- Hinge pin of a rudder on a small unmanned aeroplane; one per fin, 24 a year.
- Heights are along the hinge line from the fin's middle.
- Fin lugs: four, 3 mm wide, starting at −205, −100, 40 and 205, with 2.3 mm bores.
- Rudder knuckles: 7 mm long on both sides of each lug, also 2.3 mm bores, with funnelled mouths. Gaps to the lugs are 0.3 mm at −100 and 1.5 elsewhere.
- The rudder is open at its ends, at ±240. The pin goes in from the top and must come out the same way for repair.
- It must not stand out of the rudder.
- Nothing closes the rudder's lower end under the pin; glue to the fin holds it.
- Worst load: about 46 N across the lug at −100.
- Rain and salt air.

One straight wire through all four lugs lines them up and leaves a single thing to draw out. At 2 mm it lets the rudder's 2.3 mm bores turn freely. Strength doesn't decide the size: 46 N in double shear is 46 / (2 × 3.14) = 7 MPa.

Staying straight matters more, since the wire is pushed almost half a metre through gaps it can't be steered across. Hard-drawn 301 stainless springs back where soft wire would kink, and it stands rain.

It is 463 mm long, from −225 to 238. The lower end passes the last knuckle, which ends at −213.5, by 11.5 mm. The upper end stays 2 mm inside the rudder, where pliers still reach it.

Nothing in the wire's shape keeps it from sliding out of the open lower end, and the rudder would then come off. So once it is in, a drop of thick epoxy goes on the wire at the upper face of the fin's top lug, through the 1.5 mm gap, and must stay off the knuckle above. For repair, a twist with the pliers breaks the drop off the lug, and a knife point in the gap, from both sides, clears it from the wire before that is drawn; left on, it would jam in the 2.3 mm bore above.

Straight wire is cut to length, and both ends are pointed with a 0.5 mm chamfer, so the tip is 1 mm across and finds the next funnel.

The model, in CadQuery:

```python
"""Rudder wire. z runs up the hinge line from the wire's lower end, which lies at -225 from the fin's middle."""

import cadquery as cq

WIRE_D = 2
WIRE_POINT = 0.5
FIN_HALF = 240
RUDDER_LUGS = (-205, -100, 40, 205)

xs = (RUDDER_LUGS[0] - 20, FIN_HALF - 2)

wire = (
    cq.Workplane("XY")
    .circle(WIRE_D / 2)
    .extrude(xs[1] - xs[0])
    .edges("%CIRCLE")
    .chamfer(WIRE_POINT)
)

result = wire
```
